Design the front skin of a centrifuge's control panel. Gloved users press keys through it, and it gets wiped with ethanol every day.

It lies in a recess of the plastic housing, 193.6 mm wide. From the datum, the lower row's key on the centre line, the recess reaches 41.3 mm up; its lower edge is an arc, 31.7 mm down at the corners and 37.5 mm in the middle. The floor is flat down to 11 mm below the datum, then curves back at 110 mm radius.

Nine switch buttons, 3.5 mm thick, stand 0.4 mm above the floor. Across, in mm: -63.5, -51.5, -34.5, -12, 0, 61 and 79 on the datum's level, and 61 and 79 again 18 mm higher. Each needs 1.6 N and 0.25 mm. A display of 130 × 18 mm has its centre at -21, 22 mm up, with a tinted pane behind the skin. No liquid may get in. 4,000 a year.

One unbroken sheet over all the keys keeps liquid out, and PET stands ethanol and repeated bending. At 0.3 mm it is thin enough for a 1.6 N switch to be felt through a glove, if the field over it is wide enough.

The sheet is printed, formed hot and trimmed. Forming gives it the 110 mm curve below the flat part, so the glue doesn't have to hold it down there. The outline stays 0.3 mm inside the recess all round.

The keys are embossed 0.6 mm high with 45-degree flanks, which a shallow mould can form and a cloth can wipe. Their undersides clear the buttons by 0.2 mm, so the skin doesn't hold a switch down. Seven raised fields cover the nine switches: two wide ones span a pair each, and the other five keys have their own. These five are 14 mm square. Pressing the skin through the 0.2 mm gap and the 0.25 mm stroke takes about 3 N there, against 6 N in a 9 mm field (a plate clamped at its edge, PET at 3,000 MPa), which would drown the click of a 1.6 N switch. The tightest places are between the four on the right, where 2.8 mm is left; at -34.5 mm, 3.3 mm is left to the wide field beside it.

The display opening is cut to 130 × 18 mm, and the pane is glued behind its edge.

The model, in CadQuery:

```python
"""Key foil."""

from math import cos, radians, sin
import cadquery as cq

FOIL_W, FOIL_TOP, FOIL_T = 193, 41, 0.3
FOIL_KNEE, FOIL_R, FOIL_SIDE, FOIL_SAG = -11, 110, 20.5, 6  # below the knee it follows the front's curve
FOIL_CORNER, FOIL_BELLY = (FOIL_KNEE - FOIL_R * sin(run / FOIL_R) for run in (FOIL_SIDE, FOIL_SIDE + FOIL_SAG))
DISPLAY_AT, DISPLAY_W, DISPLAY_H = (-21, 22), 130, 18
KEYS = [(-63.5, 0), (-51.5, 0), (-34.5, 0), (-12, 0), (0, 0), (61, 0), (79, 0), (61, 18), (79, 18)]
KEY_PADS = [(-57.5, 0, 23, 15), (-34.5, 0, 14, 14), (-6, 0, 23, 15), *[(x, y, 14, 14) for x, y in KEYS[5:]]]
KEY_RISE = 0.6


def foil_layer(low, high, margin=0):
    """What lies over the foil's outline between two heights, in the panel's frame."""
    half = FOIL_W / 2 + margin
    corner, belly = FOIL_CORNER - margin, FOIL_BELLY - margin

    def on_curve(height, angle):
        r, a = FOIL_R + height, radians(angle)
        return FOIL_KNEE - r * sin(a), r * cos(a) - FOIL_R

    outline = (
        cq.Workplane("XY")
        .moveTo(-half, corner)
        .lineTo(-half, FOIL_TOP + margin)
        .lineTo(half, FOIL_TOP + margin)
        .lineTo(half, corner)
        .threePointArc((0, belly), (-half, corner))
        .close()
        .extrude(60, both=True)
    )
    return (
        cq.Workplane("YZ")
        .moveTo(FOIL_TOP + 5, low)
        .lineTo(FOIL_KNEE, low)
        .threePointArc(on_curve(low, 10), on_curve(low, 20))
        .lineTo(*on_curve(high, 20))
        .threePointArc(on_curve(high, 10), (FOIL_KNEE, high))
        .lineTo(FOIL_TOP + 5, high)
        .close()
        .extrude(half + 5, both=True)
        .intersect(outline)
    )


def key_pads(lift):
    pads = cq.Workplane("XY")
    for x, y, w, h in KEY_PADS:
        pad = cq.Sketch().rect(w + 2 * KEY_RISE, h + 2 * KEY_RISE).vertices().fillet(1 + KEY_RISE)
        pads = pads.union(
            cq.Workplane("XY", origin=(x, y, lift)).placeSketch(pad).extrude(KEY_RISE, taper=45)
        )
    return pads


result = (
    foil_layer(0, FOIL_T)
    .union(key_pads(FOIL_T))
    .cut(key_pads(0))  # the keys are embossed
    .cut(cq.Workplane("XY", origin=(*DISPLAY_AT, 0)).box(DISPLAY_W, DISPLAY_H, 2))
)
```
